A battery rack spans a machine's deck. At one end this part gives a crane sling its eye and keeps the rack from swaying.

Datum: rack's middle, x across, y outward to this end, z from the deck's top.

- Rack: legs at x = ±150, top at z = 239, end at y = 186. M6 threads in its top at x = ±120, y = 171.
- Deck: M8 threads at x = ±164, y = 212.
- Eye: for a half-tonne shackle, at x = -100, z = 332.
- Closed lid: its underside is at z = 382.
- A motor passes between the rack's legs; keep that space open.
- A cable clip for 3 to 6 mm plate grips the edge at x = 180, z = 112.
- Load: 1.45 kN upward, snatch included, on a sling leg leaning 45 degrees toward the hook. That adds 1.21 kN toward -x and 0.80 kN inward, over the rack.
- Blades pass at 8.7 Hz; the rack carries 20 kg.
- 200 a year.

The eye, the brace and four fixings can all come from one sheet. I laser-cut a gable from 6 mm S355MC, the thickest plate that the cable clip takes, and bend two feet outward onto the deck and two tabs inward onto the rack. Each foot carries a short steel bar under its screw's head.

The legs are 32 mm wide and stand at x = 148 to 180, outside the motor's path. Their width lies in the direction of sway, where the rack alone is weakest. I expect a sway frequency well above 8.7 Hz, to be tested.

The eye is 30 mm, with 18 mm of steel above it, and the crest stays 17 mm under the lid. The nearer leg takes four fifths of the load, 1.16 kN, and its foot screw is 22 mm out of the plate's plane. From the upward pull alone, with no help from the tabs, the foot bends hardest at its screw, where the 9 mm hole leaves 23 mm of width. In 4.76 mm S235, with its middle 21.4 mm from the screw, that would be 24 900 / 87 = 286 MPa against 235.

The sling's slant makes it worse. It pulls 0.80 kN inward, 108 mm above the rack's top, and tips the gable over the tabs' ends. The thin legs can only pull in the plate's plane, 27.4 mm from there, so the feet together hold (1.45 × 27.4 + 0.80 × 108) / 27.4 = 4.6 kN. The pull toward -x, 347 mm above the deck, throws most of that on the farther foot: 4.6 / 2 + (1.21 × 347 − 1.45 × 100) / 328 = 3.14 kN. In 4.76 mm S235 it would see about 760 MPa, and 6 mm S355MC alone would still see 3140 × 22 / 138 = 501 MPa against 355.

So each foot has a 12 mm bar of S235 on top, 32 × 24 mm. The bar takes the bending at the screw, 3140 × 22 / 552 = 125 MPa, and the foot bends only over the 9.2 mm between the bar and the plate's middle: 3140 × 9.2 / 192 = 150 MPa. A weld along the toe, beyond the screw, only keeps the bar in place. The tabs' bends see 3150 × 27.4 / 432 = 200 MPa, and the pull toward -x bends the legs' tops by 605 × 256 / 1024 = 151 MPa. I haven't reckoned how the rack's top bears the 3.15 kN under the tabs' ends, so a proof lift at the full slant must confirm rack and gable.

Feet and tabs are thick for common short screws, so I ask whoever lists the machine's screws for M8 × 30 in the feet and M6 × 16 in the tabs.

CAD program (FreeCAD, mm):

```python
"""Mirrored lifting arch. x and y are as in the brief; z = 0 lies 118.04 below the deck's top."""

import math

import FreeCAD as App
import Part
from FreeCAD import Vector

DECK_T = 3.04
PLATE_T = 6  # S355MC
HOOD_Z = 115
DECK_TOP = HOOD_Z + DECK_T
RACK_Z = 357
ARCH_X, ARCH_Y, ARCH_LEG, ARCH_TAB_W = 180, 193, 32, 36  # outer edge and face, and the widths of a leg and a tab
EYE_X, EYE_Z, EYE_D = 100, 450, 30  # for a 1/2 t shackle; it stands toward the hook, so that the machine's weight offsets some of the sling's sideways pull; the last step mirrors it to x = -100
ARCH_FOOT, ARCH_TAB = (ARCH_X - ARCH_LEG / 2, ARCH_Y + 19), (120, 171)  # its screws in the deck and in the rack
FOOT_BAR = (24, 12)  # length along y and thickness of the S235 bar on each foot, welded along the toe only; it takes the bending at the screw
CLEAR = {3: 3.4, 4: 4.5, 5: 5.5, 6: 6.6, 8: 9, 10: 11}
SIGNS = (-1, 1)
DOWN = Vector(0, 0, -1)


def rounded(outline, y):
    """A face at y from corners (x, z) or (x, z, radius)."""
    points = [Vector(p[0], y, p[1]) for p in outline]
    corners = []
    for i, p in enumerate(points):
        if len(outline[i]) == 2:
            corners.append((p, p, p))
            continue
        radius = outline[i][2]
        back = (points[i - 1] - p).normalize()
        ahead = (points[(i + 1) % len(points)] - p).normalize()
        angle = back.getAngle(ahead) / 2
        reach = radius / math.tan(angle)
        middle = p + (back + ahead).normalize() * (radius / math.sin(angle) - radius)
        corners.append((p + back * reach, middle, p + ahead * reach))
    edges = []
    for i, (start, middle, end) in enumerate(corners):
        edges.append(Part.LineSegment(corners[i - 1][2], start).toShape())
        if len(outline[i]) == 3:
            edges.append(Part.Arc(start, middle, end).toShape())
    return Part.Face(Part.Wire(edges))


def make_lifting_arch():
    """Steel gable at each end of the rack: it braces the rack against sway, and its eye, under the lid, takes a sling."""
    x, y, inner, knee, foot = ARCH_X, ARCH_Y, ARCH_X - ARCH_LEG, RACK_Z + 2 * PLATE_T, DECK_TOP + 2 * PLATE_T
    a, b, crest = ARCH_TAB[0] - ARCH_TAB_W / 2, ARCH_TAB[0] + ARCH_TAB_W / 2, EYE_Z + EYE_D + 3
    half = [(x, knee + 34, 20), (x, foot), (inner, foot), (inner, knee + 5, 4.5), (b, knee + 5, 4.5), (b, knee), (a, knee), (a, knee + 14, 10)]
    peak = [(EYE_X - 50, EYE_Z - 4, 30), (EYE_X - 22, crest, 20), (EYE_X + 24, crest, 20)]
    outline = peak + half + [(EYE_X - 50, knee + 40, 30)] + [(-p[0], *p[1:]) for p in half[::-1]]
    gable = rounded(outline, y).extrude(Vector(0, -PLATE_T, 0))

    added = []
    holes = [Part.makeCylinder(EYE_D / 2, 3 * PLATE_T, Vector(EYE_X, y + PLATE_T, EYE_Z), Vector(0, -1, 0))]
    for (at, reach), w, z, way, d in ((ARCH_FOOT, ARCH_LEG, foot, 1, 8), (ARCH_TAB, ARCH_TAB_W, knee, -1, 6)):
        axis_y = y - PLATE_T / 2 + way * 1.5 * PLATE_T
        toe = reach + way * 1.4 * d
        for s in SIGNS:
            left = s * at - w / 2
            section = Part.makePlane(w, PLATE_T, Vector(left, y - PLATE_T, z))
            added.append(section.revolve(Vector(0, axis_y, z), Vector(way, 0, 0), 90))
            added.append(Part.makeBox(w, abs(toe - axis_y), PLATE_T, Vector(left, min(axis_y, toe), z - 2 * PLATE_T)))
            holes.append(Part.makeCylinder(CLEAR[d] / 2, PLATE_T + FOOT_BAR[1], Vector(s * at, reach, z - PLATE_T + FOOT_BAR[1]), DOWN))

    (at, reach), seat = ARCH_FOOT, DECK_TOP + PLATE_T
    for s in SIGNS:
        corner = Vector(s * at - ARCH_LEG / 2, reach + 1.4 * 8 - FOOT_BAR[0], seat)
        added.append(Part.makeBox(ARCH_LEG, *FOOT_BAR, corner))

    gable = gable.multiFuse(added).removeSplitter()
    for hole in holes:
        gable = gable.cut(hole)
    return gable.removeSplitter()


result = make_lifting_arch().mirror(Vector(0, 0, 0), Vector(1, 0, 0))
Part.show(result)
```
